Where a leg of the drone's undercarriage meets a cross tube, we need a fitting that joins the two. The datum is the point where their axes cross.

The leg is a 20 mm tube that runs straight through, leaning 20.5° from upright with its top toward the aircraft's middle. The cross tube is 16 mm, level, and runs inward; its end is 14.9 mm from the datum. Both are drilled 4.5 mm, level and square to the plane of the two tubes: the leg at the datum, the cross tube at 24 and 37 mm from it.

A hard landing spreads the legs and pulls on the cross tube with about 1.85 kN. The fitting lives outdoors, in rain and mud. There are four on each aircraft, 480 a year.

Two bores at 69.5° to each other, with bosses on the sides, would take several set-ups to mill. Printed in nylon powder the shape needs no supports and no tool, so I choose PA12.

The leg's sleeve is 42 mm long and 27 mm across; the branch reaches 47 mm from the datum and is 23 mm across. With 0.3 mm of play in the bores, both have walls of 3.35 mm. The cross tube goes 32 mm deep, enough for both its bolts.

Bosses 10 mm across give every M4 bolt flat seats 28.6 mm apart, so one bolt length does for all three. They also thicken the nylon round the bolts. Each bolt in the branch takes 925 N on 12.3 mm of nylon, or 19 MPa. The mouths are flared by 0.5 mm to lead the tubes in.

The part in FreeCAD (millimetres):

```python
"""Cross tee. From where the axes meet; the cross tube leaves toward -x."""

import math
import FreeCAD as App
import Part
from FreeCAD import Vector

CLEAR = {2: 2.4, 3: 3.4, 4: 4.5, 6: 6.6}  # clearance holes
LEAD_IN = 0.5
PRINT_FIT = 0.3  # play of a tube in a printed fitting, on the diameter
SKID_X = 333
SKID_Z = 18
LEG_D = 20
SPLAY = 20.5
CROSS_D = 16
CROSS_Z = 366
CROSS_L = 376
TEE_D = 27
TEE_BOSSES = 28.6
TEE_L = 42
TEE_BRANCH = 47
CROSS_TEE_D, CROSS_TEE_BOLTS, BOSS_D = 23, (24, 37), 10
SIN, COS = math.sin(math.radians(SPLAY)), math.cos(math.radians(SPLAY))
LEG_CROSS = (CROSS_Z - SKID_Z) / COS
CROSS_X = SKID_X - LEG_CROSS * SIN
X = Vector(1, 0, 0)
Y = Vector(0, 1, 0)
BOTH = (1, -1)


def hole(body, at, way, d, depth):
    return body.cut(Part.makeCylinder(d / 2, depth, at, way))


def lead_in(body, at, way, d, size=LEAD_IN):
    return body.cut(Part.makeCone(d / 2 + size, d / 2, size, at, way))


def cross_bolt(body, at, way, across):
    """A bolt's hole, with a boss for its head and one for its nut."""
    start = at - way * (across / 2)
    body = body.fuse(Part.makeCylinder(BOSS_D / 2, across, start, way)).removeSplitter()
    return hole(body, start, way, CLEAR[4], across)


up = Vector(-SIN, 0, COS)
tee = Part.makeCylinder(TEE_D / 2, TEE_L, up * (-TEE_L / 2), up)
branch = Part.makeCylinder(CROSS_TEE_D / 2, TEE_BRANCH, Vector(0, 0, 0), -X)
tee = tee.fuse(branch).removeSplitter()
rims = [e for e in tee.Edges if isinstance(e.Curve, Part.Circle) and e.isClosed()]
tee = tee.makeChamfer(1, rims)
tee = cross_bolt(tee, Vector(0, 0, 0), Y, TEE_BOSSES)
for at in CROSS_TEE_BOLTS:
    tee = cross_bolt(tee, Vector(-at, 0, 0), Y, TEE_BOSSES)
tee = hole(tee, up * -TEE_L, up, LEG_D + PRINT_FIT, 2 * TEE_L)
tee = hole(tee, Vector(CROSS_L / 2 - CROSS_X, 0, 0), -X, CROSS_D + PRINT_FIT, TEE_BRANCH)
tee = lead_in(tee, Vector(-TEE_BRANCH, 0, 0), X, CROSS_D + PRINT_FIT)
for k in BOTH:
    tee = lead_in(tee, up * (k * TEE_L / 2), up * -k, LEG_D + PRINT_FIT)

result = tee.removeSplitter()
Part.show(result)
```
